The top of a catheter table runs lengthwise along a narrow box beam, and the beam itself rolls crosswise on two rails. This part is the beam's floor. Datum: the table column's axis; y runs toward the foot end, x across.

- Rail carriages below: four at x = ±72, y = ±230 mm, and at x = 0 a brake (y = −230) and a read head (y = +230). Flanges are 72 mm wide in y, each with four M6 at ±20 and ±30 mm, screwed from below. Their edges must line up.
- Above: two steel bars, 15.9 × 50.8 mm, welded along the edges with outer faces 280 mm apart, and a steel lid 340 × 9.5 mm on top. They run from y = −855 to 1,125 mm, and a 9.5 mm steel plate between the bars closes each end.
- Bending at y = −230: 7.0 kN m. Each carriage is pressed with about 9.5 kN at the head end and lifted with about 7 kN at the foot end.
- Below, at y = −345: a junction box on two M5 at x = −113 and −7, an M6 earth screw at x = 50.
- 120 a year.

This plate is the lower flange of a welded box, so it is S355 like the bars and lid: 280 × 1,980 mm, 15.9 mm thick, plasma cut. With them it has a second moment of 8.1 million mm⁴. The 7.0 kN m gives 7,000,000 × 40.4 / 8,100,000 = 35 MPa at the lid, and less in this plate.

Long welds bend a plate, and the carriages would bind on it. So two strips across the underside are milled 1 mm deep after welding. Each is 72.5 mm wide, and one of its flanks lies 0.02 mm from the carriages' edges and lines them up.

Twenty-four M6 holes are tapped through the plate. At the foot end 7 kN of lift puts 1.8 kN on each screw. The box and earth screws have tapped holes too. Four plain 6.6 mm holes open into the closed box.

The part in CadQuery (millimetres):

```python
"""Cross plate. The bed's floor. With bars and lid it is a box of 8,100,000 mm4, which bears 7,000 N m at 35 MPa."""

import cadquery as cq

T16 = 15.88
SEAT = 1


def grid(dx, dy, x=0, y=0):
    return [(x + i * dx, y + j * dy) for i in (-1, 1) for j in (-1, 1)]


PILOT_PLAY = 0.02
HOLD_DOWN = 6.6
BED_HALF = 140
BED_L = 1980
LONG_BLOCK_Y = (0, 480)
LONG_WAY = (-780, 570)
BED_Y = (sum(LONG_BLOCK_Y) + sum(LONG_WAY)) / 2
CROSS_RAIL_Y = 230
CROSS_BLOCK_X = 72
BLOCK_FLANGE, FLANGE_SCREWS, BED_VENTS = (36, 14), grid(20, 30), grid(100, 480)   # half width and thickness
JUNCTION = (-60, -345)
JUNCTION_SCREWS = [(-53, 0), (53, 0)]
BED_EARTH = (50, -345)

CROSS_RIDERS = [*[("Cross block", at) for at in grid(CROSS_BLOCK_X, CROSS_RAIL_Y)], ("Cross brake", (0, -CROSS_RAIL_Y)), ("Cross read head", (0, CROSS_RAIL_Y))]
CROSS_PLATE_SCREWS = [(x + dx, y + dy) for _, (x, y) in CROSS_RIDERS for dx, dy in FLANGE_SCREWS]

plate = cq.Workplane("XY", origin=(0, BED_Y, 0)).box(2 * BED_HALF, BED_L, T16, centered=(True, True, False))

# A straight seat that runs out at both sides; its flank is the datum edge.
seat = cq.Workplane("XY").box(
    2 * BED_HALF, 2 * BLOCK_FLANGE[0] + PILOT_PLAY + 0.5, SEAT, centered=(True, False, False)
)
for y in (-CROSS_RAIL_Y, CROSS_RAIL_Y):
    plate = plate.cut(seat.translate((0, y - BLOCK_FLANGE[0] - PILOT_PLAY, 0)))

# Holes of 5 and 6 are tapped M5 and M6, drawn at the thread's outer diameter.
result = (
    plate.faces(">Z").workplane(origin=(0, 0, T16))
    .pushPoints([*CROSS_PLATE_SCREWS, BED_EARTH]).hole(6)
    .pushPoints([(JUNCTION[0] + x, JUNCTION[1] + y) for x, y in JUNCTION_SCREWS]).hole(5)
    .pushPoints(BED_VENTS).hole(HOLD_DOWN)
)
```
